- Guards the fan of a closed motor and turns its air forward along the cooling fins. No finger may reach the fan; the test finger is 12 mm thick.
- Datum: the joint between motor frame and rear shield, on the motor axis, positive toward the fan end.
- Rear shield: four pads on a 134.6 mm diameter, each with a radial M4 thread at 7 mm. They stand a quarter turn apart, 8.5° round from level.
- Frame: barrel 115 mm across, with four screw lugs 134 mm across at its end. Air must leave between barrel and cowl.
- Fan: 116 mm across, blades from 21 to 49 mm, turning at 1,400 rpm either way and drawing air from behind.
- Room: 170 mm across and 109 mm from the datum.
- Loads: knocks and hose jets only. Dusty halls, up to 40 °C.
- 20,000 a year.

One thin cup guards the fan and guides the air. I deep-draw it from 0.8 mm DC01 sheet, then trim, pierce and paint it. A cup 137 mm across and 71 mm deep needs a blank of roughly 230 mm. That is a draw ratio of 1.7, which this soft steel takes in one draw.

- **Grille:** 69 square openings of 7 mm, too small for a 12 mm finger, give 33 cm² of inlet. They are pierced after drawing, which would pull them out of shape. 
- **Air outlet:** the 135 mm inside diameter leaves 10 mm round the barrel, also too narrow for the finger. The rim reaches 2 mm over the frame, so the air leaves along the fins.
- **Fit:** 0.2 mm play a side on the pads lets the cowl slide on. Four 4.5 mm holes take the M4 screws.
- **Rounded, tapered end:** it draws without tearing and clears the fan by about 7 mm.

CAD program (build123d, mm):

```python
"""Fan cowl. z = 0 is its rim (COWL_Y), 2 mm before the brief's datum (REAR_Y); z runs toward the fan end."""

from math import cos, radians, sin
from build123d import *

QUARTERS = (0, 90, 180, 270)


def polar(r, angle):
    return r * cos(radians(angle)), r * sin(radians(angle))


M4_CLEAR = 4.5
FRAME_Y = 155
FRAME_HALF = 56
REAR_Y = FRAME_Y + FRAME_HALF
COWL_Y, COWL_R, COWL_T, COWL_SCREW_Z, COWL_SCREW_TURN = 209, 67.5, 0.8, 7, 8.5
COWL = [(COWL_R + COWL_T, 0), (COWL_R + COWL_T, 30), (66.3, 34), (65.5, 59), (53, 71)]
GRILLE_W = 7
GRILLE = [(9.5 * i, 9.5 * j) for i in range(-4, 5) for j in range(-4, 5) if i * i + j * j <= 20]


def drilled(plane, points, d, depth):
    """Holes that go into the plane."""
    with BuildSketch(plane) as mouths:
        with Locations(*points):
            Circle(d / 2)
    extrude(mouths.sketch, -depth, mode=Mode.SUBTRACT)


def cowl_screw_planes(z, r):
    """Where the four cowl screws stand, each plane looking outward."""
    return [Plane((*polar(r, a + COWL_SCREW_TURN), z), (0, 0, 1), (*polar(1, a + COWL_SCREW_TURN), 0)) for a in QUARTERS]


def cowl_form(inset=0.0):
    """The solid that the cowl's outside encloses, or, inset by the sheet, its inside."""
    with BuildPart() as form:
        with BuildSketch(Plane.XZ) as section:
            half = [(COWL[0][0], -5), *COWL[1:]]
            Polygon(*half, *[(-r, z) for r, z in reversed(half)])
            fillet(section.vertices().filter_by_position(Axis.Y, 1, 100), 6)
            if inset:
                offset(amount=-inset)
            Rectangle(100, 100, align=Align.MIN, mode=Mode.INTERSECT)
        revolve()
    return form.part


with BuildPart() as cowl:
    add(cowl_form())
    add(cowl_form(COWL_T), mode=Mode.SUBTRACT)
    for plane in cowl_screw_planes(REAR_Y + COWL_SCREW_Z - COWL_Y, COWL_R + 2):
        drilled(plane, [(0, 0)], M4_CLEAR, 4)
    with BuildSketch(Plane.XY.offset(COWL[-1][1])):
        with Locations(*GRILLE):
            RectangleRounded(GRILLE_W, GRILLE_W, 1)
    extrude(amount=-2, mode=Mode.SUBTRACT)

result = cowl.part
```
